A flying camera has a motion sensor that rotor vibration, up to 750 Hz, would upset. This part sits between the camera's right flank and the plate that carries it, and lets the pilot set the tilt. 100 a year.

Measured from the camera's middle, along and across its line of sight:
- The plate is 2 mm thick. Its inner face is level with two bosses on the camera's flank, 3.6 mm across, round the screws. The rest of the flank stands 0.3 mm further in, clear of the plate.
- Its window runs from 5.8 mm ahead to 5.3 behind, and from 12.3 above to 10.2 below. The lower rear corner is cut off, from 7.5 mm below the middle to 3.5 mm behind it. All corners are rounded to 1.2 mm.
- On the plate's outer face, a hard bumper reaches up to 10.7 mm below the middle, near the window's lower front corner.
- Two M2 screws enter the camera 8 mm above and 8 mm below the middle.
- The camera, 16 g, must turn 6° each way about the upper screw and stay where it is set.
- No metal or hard plastic may bridge camera and plate.

The screws must hold the camera without touching the plate, so the insert is a soft plug with a flange. The flange laps the plate by 1.2 mm ahead, behind and above, but by only 0.3 mm below, where it must clear the bumper. TPU gives the damping and stands up to repeated clamping. At a hundred a year it is routed from 3 mm sheet; a mould wouldn't pay.

The plug is 0.1 mm larger a side than the window, so it grips when pressed in. A 0.4 mm chamfer starts it. It is 1.8 mm deep in a 2 mm plate. When the screws pull the insert against the camera's bosses, they squeeze the 1.2 mm flange by the missing 0.2 mm. The insert can't turn in its window, so friction under the screw heads and on the bosses holds the tilt.

The upper screw has a round 2.2 mm hole and is the pivot. The lower one runs in a slot of the same width, on a 16 mm radius, 6° each way. The slot's ends are the stops. How much vibration gets through has to be tested in flight.

The part in CadQuery (millimetres):

```python
"""Camera insert right. Plug for the camera plate's window at its free size, flange down.
From the camera's middle, x is backward along the line of sight and y is up, across it. z runs from the flange's outer face toward the camera."""

import math
import cadquery as cq

M2_CLEAR = 2.2
INSERT_FACE = [(7, 13.5), (-6.5, 13.5), (-6.5, -7.5), (-4, -10.5), (7, -10.5)]
INSERT_FACE_R = 1
INSERT_PLUG = [(5.8, 12.3), (-5.3, 12.3), (-5.3, -7.5), (-3.5, -10.2), (5.8, -10.2)]
INSERT_PLUG_R = 1.2
INSERT_T = 3
INSERT_FLANGE_T = 1.2
INSERT_GRIP = 0.1  # the soft plug is this much larger a side than its window
CAMERA_SCREW_PITCH = 16  # M2 side screws of the camera
TILT_RANGE = 6  # each way from the middle of the slot
LEAD_IN = 0.4


def swing(radius, tilt):
    """The point at radius from the upper screw, tilt degrees from straight down."""
    a = math.radians(tilt)
    return radius * math.sin(a), CAMERA_SCREW_PITCH / 2 - radius * math.cos(a)


flange = (
    cq.Workplane("XY")
    .polyline([(-u, v) for u, v in INSERT_FACE])
    .close()
    .extrude(INSERT_FLANGE_T)
    .edges("|Z")
    .fillet(INSERT_FACE_R)
)

plug = (
    cq.Workplane("XY")
    .polyline([(-u, v) for u, v in INSERT_PLUG])
    .close()
    .offset2D(INSERT_GRIP, "intersection")
    .extrude(INSERT_T)
    .edges("|Z")
    .fillet(INSERT_PLUG_R + INSERT_GRIP)
    .faces(">Z")
    .edges()
    .chamfer(LEAD_IN)
)

upper_screw = (
    cq.Workplane("XY")
    .center(0, CAMERA_SCREW_PITCH / 2)
    .circle(M2_CLEAR / 2)
    .extrude(INSERT_T)
)

# the lower screw swings about the upper one
inner = CAMERA_SCREW_PITCH - M2_CLEAR / 2
outer = CAMERA_SCREW_PITCH + M2_CLEAR / 2
lower_screw = (
    cq.Workplane("XY")
    .moveTo(*swing(inner, -TILT_RANGE))
    .threePointArc(swing(inner, 0), swing(inner, TILT_RANGE))
    .tangentArcPoint(swing(outer, TILT_RANGE), relative=False)
    .threePointArc(swing(outer, 0), swing(outer, -TILT_RANGE))
    .tangentArcPoint(swing(inner, -TILT_RANGE), relative=False)
    .close()
    .extrude(INSERT_T)
)

result = flange.union(plug).cut(upper_screw).cut(lower_screw)
```
